- Leads the exhaust of a 48 kW two-stroke engine into its muffler, on the left side of a helicopter. Three a year.
- Datum: the centre of the exhaust port's face; x outward from the engine, y forward. Everything lies at one height.
- The port is 45 mm in bore and can take the pipe's end 26 mm deep. A 1 mm gasket and a 6 mm flange, bored 45.2 mm, lie on its face; the flange is welded to the pipe.
- The muffler's inlet is a 45 mm socket, 20 mm deep, with its mouth at x 124, y 215, facing back. Its joint lets the engine move.
- A painted aluminium plate's rear edge stands at x 42 to 46, y 45. Keep at least 15 mm from it.
- Gas at several hundred degrees, with constant vibration.

The gas leaves sideways and has to go forward, so one right-angle bend does it. I use a single 45 x 2 mm tube in stainless steel 304, which stands the heat and welds readily to its flange. One piece has no joint between port and muffler that could crack or leak.

The bend's radius is 90 mm, two diameters, made over a mandrel so that the 41 mm bore stays open. It passes about 21 mm from the plate's edge.

The pipe starts flush with the flange's face on the gasket and has 27 mm of straight tube beyond the flange, so the weld stays clear of the bend. It stays out of the port, though there is room for 26 mm of it: a 45 mm tube has no play in a 45 mm bore, and if it stood on the bore's floor, it could hold the flange off its gasket as it heats. The forward leg is straight for 140 mm, and its last 15 mm sit in the muffler's socket. That end isn't fixed, because the 230 mm run, heated by 600 K, grows by about 2.4 mm. The socket is 20 mm deep, so a leg 5 mm longer would touch its floor even when cold; this one has 5 mm to spare cold, and about 2.6 mm hot. Nor can a 45 mm tube slide in a 45 mm socket, so the leg's last 20 mm are sized down to 44.5 mm outside, which leaves them a bore of 40.5 mm. Even 600 K hotter than the socket, the tube swells by only about 0.46 mm across, and stays free.

The model, in build123d:

```python
"""Exhaust pipe, drawn in the helicopter's axes.

The brief's datum, the centre of the port's face, lies at (-88, -345, 600) here.
Outward from the engine is -x, forward is +y. PORT is the pipe's end at the port,
flush with the flange's face on the gasket.
"""

import math
from build123d import *

PORT = (-89, -345, 600)
EXHAUST_D = 45
EXHAUST_BEND = 90
MUFFLER_X = -212
MUFFLER_Y = -130
EXHAUST_WALL = 2
IN_SOCKET = 15  # of the socket's 20, so that the hot pipe has room to grow
SIZED_D, SIZED_L = 44.5, 20  # the end that slides in the socket


def bend_line(corners, radius):
    corners, edges = [Vector(c) for c in corners], []
    at = corners[0]
    for a, b, c in zip(corners, corners[1:], corners[2:]):
        u, v = (b - a).normalized(), (c - b).normalized()
        reach = radius * math.tan(math.radians(u.get_angle(v)) / 2)
        edges += [Edge.make_line(at, b - u * reach), Edge.make_tangent_arc(b - u * reach, u, b + v * reach)]
        at = b + v * reach
    return [*edges, Edge.make_line(at, corners[-1])]


def exhaust_line():
    """As far as the sized end."""
    return [PORT, (MUFFLER_X, *PORT[1:]), (MUFFLER_X, MUFFLER_Y + IN_SOCKET - SIZED_L, PORT[2])]


corners = exhaust_line()
radius = EXHAUST_BEND
d = EXHAUST_D
wall = EXHAUST_WALL

path = Wire(bend_line(corners, radius))
end = Plane(path @ 0, z_dir=path % 0)
ring = Face(Wire.make_circle(d / 2, end), [Wire.make_circle(d / 2 - wall, end)])
with BuildPart() as tube:
    sweep(ring, path)
    with BuildSketch(Plane(corners[-1], z_dir=(0, 1, 0))):  # the sized end keeps the full wall; its short taper is drawn as a step
        Circle(SIZED_D / 2)
        Circle(SIZED_D / 2 - wall, mode=Mode.SUBTRACT)
    extrude(amount=SIZED_L)

result = tube.part
```
